We need a cover that closes the oil room of an arm's shoulder reducer and carries its motor. Datum: the frame ring's face, on the horizontal shoulder axis; outward is positive. Angles run from forward, upward.

- The ring is 566 across and 56 thick. Behind it the moving arm passes with 4 mm of air. Stop blocks cover its back at 135–177° and 243–285°.
- The reducer's flange is 410 across and 30 high; screw heads on a 382 circle reach 46.
- The motor's face must lie at 90. It is 190 square, with a 130 spigot 10 long and four M12 screws on a 215 circle at 45°. It weighs about 30 kg and gives 80 N m at peak.
- Oil stands 60 below the axis. It must be filled, checked and drained from outside.

Dust and splashes reach the outside. 300 a year.

The cover is a shallow cone over the reducer, sand cast in ductile iron. Joint face, motor seat and spigot bore are machined, so the motor stands true to the reducer.

It rises 100 mm. The motor sits in a 202 mm square recess at 90, centred in a 130 mm bore. Inside, a radius of 209 mm clears the reducer's flange by 4 mm, and the roof is 16 mm thick.

The rim is thick enough for threads. Six M10 countersunk screws come through the ring from behind, because raised heads would strike the arm. They stand on a 454 mm circle between the stop blocks. None lies between 20° and 182°, where the joint is above the oil and sees only splashes. One solid and one coiled pin locate the cover. Threaded plugs serve as filler, level and drain.

The part in CadQuery (millimetres):

```python
"""Shoulder cover."""

from math import cos, radians, sin
import cadquery as cq

STOCK = 3
LEAD_IN = 0.6
DRILL_POINT = 0.3
PITCH = {10: 1.5, 12: 1.75}

# the motor's mounting face
SPIGOT, FLANGE, MOTOR_CIRCLE, MOTOR_SCREW, MOTOR_SCREW_LENGTH = 130, 24, 215, 12, 40

OIL_WAY = 11
RING_Y = -56
COVER_D, COVER_Y, COVER_BOSS_Y, MOTOR_2_Y = 486, 100, 57, 90
SHOULDER_COVER = [(0, COVER_Y), (190, COVER_Y), (COVER_D / 2, 70), (COVER_D / 2 + 2, -STOCK), (209, -STOCK), (209, 68), (182, 84), (140, 84), (130, COVER_BOSS_Y), (0, COVER_BOSS_Y)]
PLUG_THREAD, PLUG_PITCH, PLUG_LENGTH = 16, 1.5, 10
MOTOR_RECESS = 202


def polar(r, angle):
    return r * cos(radians(angle)), r * sin(radians(angle))


def circle_of(count, d, first=0):
    return [polar(d / 2, first + 360 * k / count) for k in range(count)]


def spun(profile, plane="XY"):
    """Revolves a profile of (radius, place along the axis) about the plane's y axis."""
    return cq.Workplane(plane).polyline(profile).close().revolve(360, (0, 0, 0), (0, 1, 0))


def drilled(d, depth):
    """A drilled hole from its mouth at the origin toward -z."""
    return spun([(0, 0), (d / 2, 0), (d / 2, -depth), (0, -depth - DRILL_POINT * d)], "XZ").val()


def tapped(d, depth, pitch):
    drill = round(d - pitch + 0.01, 1)
    end = depth + 2.5 * pitch
    return spun([(0, 0), (d / 2, 0), (d / 2, -depth), (drill / 2, -depth), (drill / 2, -end), (0, -end - DRILL_POINT * drill)], "XZ").val()


def reamed(d, depth):
    return spun([(0, 0), (d / 2 + LEAD_IN, 0), (d / 2, -LEAD_IN), (d / 2, -depth), (0, -depth - DRILL_POINT * d)], "XZ").val()


def holes(workplane, points, shape):
    """The hole's shape at each point; the holes go against the workplane's normal."""
    return workplane.pushPoints(points).eachpoint(lambda loc: shape.moved(loc), True)


# the turned body and its machined joint face
cover = spun(SHOULDER_COVER)
cover = cover.cut(cq.Workplane("XZ").circle(COVER_D / 2 + 5).extrude(STOCK + 1))

# the motor's recess, and its spigot bore with a lead-in
recess = (
    cq.Workplane("ZX", origin=(0, MOTOR_2_Y, 0))
    .rect(MOTOR_RECESS, MOTOR_RECESS)
    .extrude(COVER_Y - MOTOR_2_Y + 1)
    .edges("|Y")
    .fillet(14)
)
bore = spun([
    (0, 0),
    (SPIGOT / 2 - 5, 0),
    (SPIGOT / 2 - 5, MOTOR_2_Y - 12),
    (SPIGOT / 2, MOTOR_2_Y - 12),
    (SPIGOT / 2, MOTOR_2_Y - LEAD_IN),
    (SPIGOT / 2 + LEAD_IN, MOTOR_2_Y),
    (0, MOTOR_2_Y),
])
cover = cover.cut(recess).cut(bore)

# screws and dowels of the joint face
joint = cq.Workplane("XZ")
screw_points = [polar(227, a) for a in (20, 182, 210, 238, 290, 335)]
cover = cover.cut(holes(joint, screw_points, tapped(10, 80 + RING_Y + 2 * PITCH[10], PITCH[10])))
cover = cover.cut(holes(joint, circle_of(2, 454, 90), reamed(10, 30 / 2 + 2)))

# the motor's screws
motor_face = cq.Workplane("ZX", origin=(0, MOTOR_2_Y, 0))
motor_thread = MOTOR_SCREW_LENGTH - FLANGE + 2 * PITCH[MOTOR_SCREW]
cover = cover.cut(holes(motor_face, circle_of(4, MOTOR_CIRCLE, 45), tapped(MOTOR_SCREW, motor_thread, PITCH[MOTOR_SCREW])))

# plug holes in the top, as (z, x)
top = cq.Workplane("ZX", origin=(0, COVER_Y, 0))
cover = cover.cut(holes(top, [(70, -150), (-60, -150)], tapped(PLUG_THREAD, 22, PLUG_PITCH)))

# the drain: a plug hole that is drilled on to the oil
drain = cq.Workplane("YX", origin=(0, 45, -COVER_D / 2 - 1))
cover = cover.cut(holes(drain, [(0, 0)], tapped(PLUG_THREAD, PLUG_LENGTH + 2, PLUG_PITCH)))
cover = cover.cut(holes(drain, [(0, 0)], drilled(OIL_WAY, 40)))

result = cover
```
